Each folding arm of the drone turns on an upright pin between the two hub plates, and this pin also keeps the plates apart. The plates' inner faces are 22 mm apart. The lower plate is 1.5 mm thick and the upper one 2 mm, each with a 2.7 mm hole on the pin's axis. The arm's root is a nylon block 21.6 mm high, with a column round the pin that can be 7.6 mm across at most, because cables pass on both sides. Its bore will be made 0.3 mm larger than your pin, and it needs at least 1 mm of wall. In the worst case the locked arm pushes sideways on the pin with 120 N, spread over its height. The arm is folded by hand, once or twice a day, outdoors. Yearly need: 120.

A 7.6 mm column with 1 mm walls and 0.3 mm of play leaves 5.3 mm for the pin, so I make it 5 mm. Its length is the plate gap, 22 mm, and the faces are square because they set the hub's height.

It is held by a screw from each side: M2.5, tapped 6 mm deep at both ends, with the drill running on beyond the thread. That leaves 1.25 mm of wall round the thread. The side load spread over the height bends the pin with 120 × 22 / 8 = 330 N mm, or 27 MPa on a 5 mm round. Aluminium 6061-T6 is ample for that, and weighs a third of steel. The pin is turned from bar, and both ends have a 0.3 mm chamfer so that the arm slips on.

The part in build123d (millimetres):

```python
"""Fold pin."""

from build123d import *

HUB_GAP = 22
PIN_D = 5
PIN_TAP = 6
BOTTOM = (Align.CENTER, Align.CENTER, Align.MIN)
CUT = Mode.SUBTRACT


def outline(points, radius=0, plane=Plane.XY):
    with BuildSketch(plane) as sketch:
        area = sum(a[0] * b[1] - b[0] * a[1] for a, b in zip(points, [*points[1:], points[0]]))
        Polygon(*(points if area > 0 else points[::-1]), align=None)
        if radius:
            fillet(sketch.vertices(), radius)
    return sketch.sketch


def spun(profile, axis=Axis.Z, mode=Mode.ADD):
    """Revolves (radius, height) points about Z, or (x, radius) points about X."""
    revolve(outline(profile, plane=Plane.XZ), axis, mode=mode)


length = HUB_GAP

with BuildPart() as post:
    Cylinder(PIN_D / 2, length, align=BOTTOM)
    chamfer(post.edges().filter_by(GeomType.CIRCLE), 0.3)
    for z, way in ((0, 1), (length, -1)):
        spun([(0, z), (1.25, z), (1.25, z + way * PIN_TAP), (1.025, z + way * PIN_TAP), (1.025, z + way * (PIN_TAP + 1.5)), (0, z + way * (PIN_TAP + 2.1))], mode=CUT)

result = post.part
```
